- Antenna for a 433 MHz radio module on top of a small indoor robot; 100 wanted per year.
- Datum: top face of the module's board.
- Board: 1.2 mm thick, with a plated 1 mm hole for a soldered joint.
- A plastic roof lies 2.6 mm below the board's underside.
- Height free above the board: 36 mm, set by a storage crate.
- Hands brush against it daily.
- The base station is in the same room.

A straight quarter-wave wire at 433 MHz is 300,000/433/4 = 173 mm long, far more than the 36 mm of height. The wire is therefore coiled: 14 turns, 6.5 mm across outside and at 1.1 mm pitch, put about 264 mm of wire into 15 mm. A wave runs along this coil √(1 + 20 x (6/1.1)^2.5 x (6/693)^0.5) = 11.4 times slower than through air, so a quarter wave takes only 173/11.4 = 15 mm of coil, or 14 turns. With 20 turns the antenna would be tuned to about 320 MHz and miss the module's 433 MHz by a quarter. Tuning and range have to be tested on the finished robot.

The material is 0.5 mm phosphor bronze, springy enough to recover from light touches and tinned so that it takes solder. A straight stem lifts the first turn 6 mm above the board. It passes 1.5 mm below the underside for the joint, which leaves 1.1 mm to the roof. One bend leads from stem to helix.

Taking 500 MPa as its yield strength, the wire bends for good at 500 x 0.0123 mm³ / 22 mm = 0.3 N at the tip. Harder knocks will deform it.

The model, in CadQuery:

```python
"""Antenna. A stem along z and a right-handed helix. z = 0 is the stem's lower end, 2.7 below the board's top face."""

from math import atan, cos, pi, sin
import cadquery as cq

RADIO_T = 1.2
STEM_H = 6
STEM_UNDER = 1.5
WIRE_D, STEM_BEND = 0.5, 0.8
HELIX_R, HELIX_PITCH, HELIX_TURNS = 3, 1.1, 14  # a quarter wave at 433 MHz
STEM_L = STEM_UNDER + RADIO_T + STEM_H - STEM_BEND

rise = atan(HELIX_PITCH / (2 * pi * HELIX_R))
start = cq.Vector(0, -STEM_BEND * (1 - sin(rise)), STEM_L + STEM_BEND * cos(rise))
stem_path = (
    cq.Workplane("YZ")
    .moveTo(0, 0)
    .lineTo(0, STEM_L)
    .tangentArcPoint((start.y, start.z), relative=False)
)
stem = cq.Workplane("XY").circle(WIRE_D / 2).sweep(stem_path)

path = cq.Wire.makeHelix(HELIX_PITCH, HELIX_PITCH, HELIX_R)
turn = (
    cq.Workplane(cq.Plane(origin=(HELIX_R, 0, 0), xDir=(1, 0, 0), normal=(0, cos(rise), sin(rise))))
    .circle(WIRE_D / 2)
    .sweep(path, isFrenet=True)
    .rotate((0, 0, 0), (0, 0, 1), 180)
)
turns = [
    turn.translate(start + cq.Vector(HELIX_R, 0, k * HELIX_PITCH)).val()
    for k in range(HELIX_TURNS)
]
antenna = stem.val().fuse(*turns).clean()

result = cq.Workplane(obj=antenna)
```
